One turning part holds four extinguishing balls on a drone and lets them go one by one. Each ball's cradle ends in a hook of 3 mm wire, 12 mm wide, that rests at z = 0 and reaches in to 33 mm from the axis, at 45, 135, 225 and 315 degrees, pressing down with 7.5 N. Turning anticlockwise, the part must free them at 56, 24, 40 and 72 degrees in that order. It runs on the outer ring of a 17 × 26 × 5 bearing between z = -10.9 and -5.9. A sliding plate of 28 × 18 × 3 mm, top at z = 1, drives it and needs 1.25 mm of float each way. On return it must lift a hook that hangs up to 3 mm low, but must not reach home over one that hangs lower. There is room to a radius of 43 mm, and from z = -18.9 to 1.5. 200 a year.

Four sectors of 41 mm radius carry the hooks. Each is 6 degrees shorter than its hook's wait: 50, 18, 34 and 66 degrees. A sector's trailing edge is 12 degrees past its hook at the release angle, so the 12 mm wide loop is clear. Between them the disc is cut back to 29 mm, which lets the hooks fall.

The same edge leads on the way back. A ramp there, 3 mm high over 4.5, lifts a hook that hangs a little. Below it a skirt reaches down to z = -17.4; it runs into a lower hook and stalls the drive, but only if that hangs no more than 20 mm low (17.4 and the wire's 3). The hook of a cradle that hangs wide open passes under the skirt, and the disc alone would come home over it. The room ends at z = -18.9, so a longer skirt is no cure. I therefore ask the housing's designer for a switch at each hook, closed while the hook is up to 3 mm low and open from 15 mm, and the drive's designer to let it turn home only while all four are closed. A switch may take no more than 0.1 N, since an empty cradle's spring lifts its hook with only 0.3 N. The skirt stops the hooks between 3 and 15 mm low, with 5 mm to spare. Without the switches the brief isn't met.

I sinter it flat in PA12, since ramps, skirt and pockets need no tool that way. Sintered seats scatter, so the bearing is bonded in with 0.3 mm of play. The drive's pocket is 28.25 × 20.5 mm: close one way, with the float the other.

CAD program (CadQuery, mm):

```python
"""Release disc. Four sectors of different length: as the disc turns anticlockwise they slip from under the noses one after another.

The servo drives it through the coupler, which slides along y in its pocket. It cannot come home over a nose that hangs from 3 to 20 mm low; a lower one passes under the skirt, so a switch at each nose, in the housing, must hold the servo.

The noses are the hooks' ends. They rest at z = -5.1 here, which is the brief's z = 0."""

import math
import cadquery as cq

RING_T = 4
RING_Z = 6.5
SERVO_EARS = (54.5, 2.5)
SERVO_Z = RING_Z + RING_T + SERVO_EARS[1]
HORN_TOP = 16.6
DISC_T, DISC_R, DISC_ROOT, DISC_Z = 4, 41, 29, SERVO_Z - HORN_TOP - 1.5
DISC_RAMP, DISC_SKIRT = (3, 4.5), (37, -22.5)  # rise and run, to lift a nose that hangs a little; inner radius and foot of the wall that stalls the servo on a lower one
DISC_BEARING, DISC_BEARING_Z, DISC_BOND = (17, 26, 5, 19.9), -16, 0.3  # 6803 2RS; it carries the noses, and the servo only turns the disc. It is bonded with this play, which takes up the sintered seats' scatter
SECTOR_LEAD, SECTOR_CLEAR, RELEASES = 6, 12, (56, 24, 40, 72)  # the disc's angle at which each bay's cradle is free
COUPLER, COUPLER_PLAY, COUPLER_FLOAT, DISC_BOSS = (28, 18, 3, 2), 0.25, 1.25, (19, 1)  # an Oldham slider lets the servo's axis lie so far off the disc's, any way; radius and height of its seat


def polar(radius, angle):
    return radius * math.cos(math.radians(angle)), radius * math.sin(math.radians(angle))


COUPLER_Z = DISC_Z + DISC_BOSS[1] - COUPLER[2]

(rise, run), (skirt, foot), (_, outside, width, _) = DISC_RAMP, DISC_SKIRT, DISC_BEARING
spans = [(45 + 90 * k + SECTOR_CLEAR - release, 45 + 90 * k + SECTOR_LEAD) for k, release in enumerate(RELEASES)]
under, seat, shoulder, top = DISC_Z - DISC_T, (outside + DISC_BOND) / 2, DISC_BEARING_Z + width, DISC_Z + DISC_BOSS[1]

disc = (
    cq.Workplane("XZ")
    .polyline([(0, top), (DISC_BOSS[0], top), (DISC_BOSS[0], DISC_Z), (DISC_ROOT, DISC_Z), (DISC_ROOT, under), (seat + 2.5, under), (seat + 2.5, DISC_BEARING_Z), (seat + 0.4, DISC_BEARING_Z),
               (seat, DISC_BEARING_Z + 0.4), (seat, shoulder), (seat - 1.5, shoulder), (seat - 1.5, under), (0, under)])
    .close()
    .revolve(360, (0, 0, 0), (0, 1, 0))
)

inside = cq.Workplane("XY", origin=(0, 0, foot)).circle(skirt).extrude(under - foot)
for start, end in spans:
    sector = (
        cq.Workplane("XY", origin=(0, 0, foot))
        .lineTo(*polar(DISC_R, start))
        .threePointArc(polar(DISC_R, (start + end) / 2), polar(DISC_R, end))
        .close()
        .extrude(DISC_Z - foot)
    )
    ramp = (
        cq.Workplane(cq.Plane(origin=(0, 0, DISC_Z), xDir=(*polar(1, start + 90), 0), normal=(*polar(1, start), 0)))
        .polyline([(0, -rise), (run, 0), (0, 0)])
        .close()
        .extrude(DISC_R + 1)
    )
    disc = disc.union(sector.cut(inside).cut(ramp))

pocket = (
    cq.Workplane("XY", origin=(0, 0, COUPLER_Z))
    .rect(COUPLER[0] + COUPLER_PLAY, COUPLER[1] + 2 * COUPLER_FLOAT)
    .extrude(COUPLER[2])
    .edges("|Z")
    .fillet(COUPLER[3])
)

result = disc.cut(pocket)
```
